Between the barrel and head of a mini bike pump sits a check valve that keeps 8.3 bar in the head while the piston draws back, and this part is its seat. Taking the end of the head's spigot as datum, the barrel has a pocket below it, 19 mm across and 1.2 mm deep, ending in a step to the 18.2 mm bore; above it the head has a 13 mm pocket, 11.5 mm deep, with a 2.2 mm air passage in its floor, 2.9 mm off the axis. The seat must carry a 5 mm rubber ball with its centre 3.5 mm above the datum, let it lift 1 mm, seal to the head with a 10.5 x 1.5 mm O-ring, and bear the air's push of 110 N towards the barrel, in 200,000 pumps a year.

The barrel's step can take the 110 N, so the seat needs no fastening. A flange 18.8 mm across and 1.2 mm thick fills the pocket and is trapped by the spigot.

The ball rests in a 90° cone over a 3 mm throat, which puts its centre at 2.5 × √2 = 3.5 mm. Above the cone the bore is at least 6.5 mm wide, so air passes all round the ball. At the top it flares to 8.2 mm, because the air passage reaches 4.0 mm from the axis and must stay uncovered.

A step down to 10.6 mm leaves the O-ring a 1.2 mm gap, a 20% squeeze. I mould the piece in acetal along its axis, so that no parting line crosses the cone or the ring's step. The gate sits on a flat of the flange, 1 mm clear of the barrel.

CAD program (FreeCAD, mm):

```python
"""Valve seat."""

import FreeCAD as App
import Part
from FreeCAD import Vector

BARREL_M, PITCH = 20, 1
POCKET_D = 13
POCKET_L = 11.5
SEAT_FLANGE = 1.2
SEAT_STEP = 9.2
SEAT_FLAT = 8.5  # a flat on the valve seat's flange keeps its gate's stub off the barrel
THROAT = 3


def turned(*points):
    """A profile of (radius, z), revolved about Z."""
    profile = [Vector(x, 0, z) for x, z in points]
    face = Part.Face(Part.makePolygon(profile + profile[:1]))
    return face.revolve(Vector(0, 0, 0), Vector(0, 0, 1), 360)


flange, r, gland, top = (BARREL_M - PITCH) / 2 - 0.1, POCKET_D / 2, 5.3, POCKET_L - 0.2
seat = turned((THROAT / 2, -SEAT_FLANGE), (flange, -SEAT_FLANGE), (flange, 0), (r, 0), (r - 0.1, SEAT_STEP), (gland, SEAT_STEP),
              (gland, top), (4.1, top), (3.35, top - 1.5), (3.25, 3.25), (THROAT / 2, THROAT / 2))
seat = seat.cut(Part.makeBox(flange, 4 * flange, 4 * flange, Vector(SEAT_FLAT, -2 * flange, -2 * flange)))

result = seat
Part.show(result)
```
